A bomb-disposal robot's forearm needs a straight member between its elbow and its wrist, whose facing shoulders stand 391 mm apart. From each shoulder a round stub, 45.45 in diameter and 25 long, points toward the other, with six M5 threads evenly round it, 12 from the shoulder and in line with those of the other stub. Inside, the member must hold a circuit board on a round carrier of 44.2 diameter and a coil of spare wire. The elbow can put 176 N m of bending on it at peak, it is used in rain and scraped along walls, and 40 are made a year.

The board carrier and the stubs both ask for a round hollow of about 45 mm, and drawn tube of 50 × 2.5 comes with exactly that bore. Milling or welding a box would add work and gain nothing. The tube is cut and faced to 391.

Drawn bores are not exact enough for a fit, so both ends are bored to 45.5, 26 deep, which leaves 0.05 on the stubs and 1 mm beyond their ends. The wall there is 2.25. Six 5.5 mm holes at 12 from each end take the screws. That is the weakest place: with the holes taken out, the section modulus is about 3,000 mm³, so 176 N m gives 59 MPa, well inside what 6061-T6 yields at.

The end edges are chamfered, by 0.3 outside and by 0.5 in the bore, and a shallow groove, 1 wide, runs round the tube 33 mm from each end to set off the joint. Black anodising guards the surface. The tube alone would not keep rain from the board, since water can creep in through the 0.05 on the stubs and through the screw holes. So at assembly the elbow end is glued on its stub, and the wrist end, which has to come off again, is bedded on liquid gasket. Both are spread over the stub's whole length, because the screw holes open into the same gap. Every screw is set with threadlocker, which closes its thread. Each time the wrist end has been off, it needs fresh gasket and threadlocker.

The part in CadQuery (millimetres):

```python
"""Forearm tube. At assembly, glue seals its elbow end, liquid gasket its wrist end and threadlocker its screws."""

import cadquery as cq

FOREARM = 532
TUBE_D = 50
TUBE_WALL = 2.5
TUBE_SEAT = 45.5
SPIGOT_L = 25
SPIGOT_SCREW = 12
TUBE_SEAM = 33
ROOT_NECK = 62
HEAD_BLOCK = (42, 79)
CLEAR = {2.5: 2.9, 3: 3.4, 4: 4.5, 5: 5.5, 6: 6.6, 8: 9}

FOREARM_TUBE = FOREARM - ROOT_NECK - HEAD_BLOCK[1]
length = FOREARM_TUBE

tube = (
    cq.Workplane("XY")
    .circle(TUBE_D / 2)
    .extrude(length)
    .faces("<Z or >Z")
    .edges()
    .chamfer(0.3)
    .faces(">Z")
    .workplane()
    .hole(TUBE_D - 2 * TUBE_WALL)
)

# Fitting bores with their lead-ins
for end in ("<Z", ">Z"):
    tube = tube.faces(end).workplane().hole(TUBE_SEAT, SPIGOT_L + 1)
tube = tube.faces("<Z or >Z").edges(cq.selectors.RadiusNthSelector(0)).chamfer(0.5)

for z in (TUBE_SEAM, length - TUBE_SEAM):
    seam = (
        cq.Workplane("XY", origin=(0, 0, z - 0.5))
        .circle((TUBE_D + 1) / 2)
        .circle((TUBE_D - 0.5) / 2)
        .extrude(1)
    )
    tube = tube.cut(seam)

# Radial screw holes, each drilled across both walls
screws = (
    cq.Workplane("YZ")
    .pushPoints([(0, SPIGOT_SCREW), (0, length - SPIGOT_SCREW)])
    .circle(CLEAR[5] / 2)
    .extrude(TUBE_D, both=True)
)
for angle in (0, 60, 120):
    tube = tube.cut(screws.rotate((0, 0, 0), (0, 0, 1), angle))

result = tube
```
